A spur's strap plate swings on this hinge bar, one on each arm of the heel band. Take the arm's outer face, at the middle of the hinge, as datum.

- The plate's barrel has a 4.3 mm bore, is 16 mm long and turns in a notch 17.5 mm wide.
- The bar's axis must run 2.26 mm outside the datum face.
- Beyond the notch, the arm has a round-bottomed trough of 4 mm radius, 1.2 mm deep, with end centres 26 mm apart. The bar is fixed there, and only the outside can be reached.
- The barrel is already curled shut when the bar goes in.
- Strap pull: 150 N across the bar, spread along the barrel.
- Stainless neighbours; sweat and rain.
- 24,000 a year.

Since the barrel is closed, the bar has to enter it straight. I use 4 mm stainless 304 wire, cropped and domed at both ends. Once it is through, a die turns both ends in by 45 degrees.

The bends have a 5 mm radius to the wire's centre line, which drops the ends by 1.46 mm. Their 2 mm domes then touch the bottom of the trough while the bar's axis stays 2.26 mm out. The ends are TIG welded from outside.

Between the bends 18.9 mm stays straight, so the 16 mm barrel never rides up on a curve. With 75 N at each end, the moment at mid-bar is 75 × 13 − 75 × 4 = 675 N·mm. That makes 107 MPa in 4 mm wire, about half of yield.

CAD program (CadQuery, mm):

```python
"""Staple. The bar lies along x; its ends turn toward -z, into the band.

The origin is at mid-bar, on the wire's axis; the arm's outer face is at z = -2.26.
"""

from math import cos, radians, sin
import cadquery as cq

WIRE_D = 4
STAPLE_SPAN = 26  # between the centres of its domed ends
STAPLE_R, STAPLE_BEND = 5, 45  # the ends are turned in so far
BAR_L = STAPLE_SPAN - 2 * STAPLE_R * sin(radians(STAPLE_BEND))

bend = radians(STAPLE_BEND)
end_x, end_z = STAPLE_SPAN / 2, -STAPLE_R * (1 - cos(bend))

bar = (
    cq.Workplane("XZ")
    .lineTo(BAR_L / 2, 0)
    .tangentArcPoint((end_x, end_z), relative=False)
)
end_plane = cq.Plane(
    origin=(end_x, 0, end_z), xDir=(0, 1, 0), normal=(cos(bend), 0, -sin(bend))
)
dome = cq.Workplane(end_plane).sphere(WIRE_D / 2, angle1=0)

staple = (
    cq.Workplane("YZ")
    .circle(WIRE_D / 2)
    .sweep(bar)
    .union(dome)
    .mirror("YZ", union=True)
)

result = staple
```
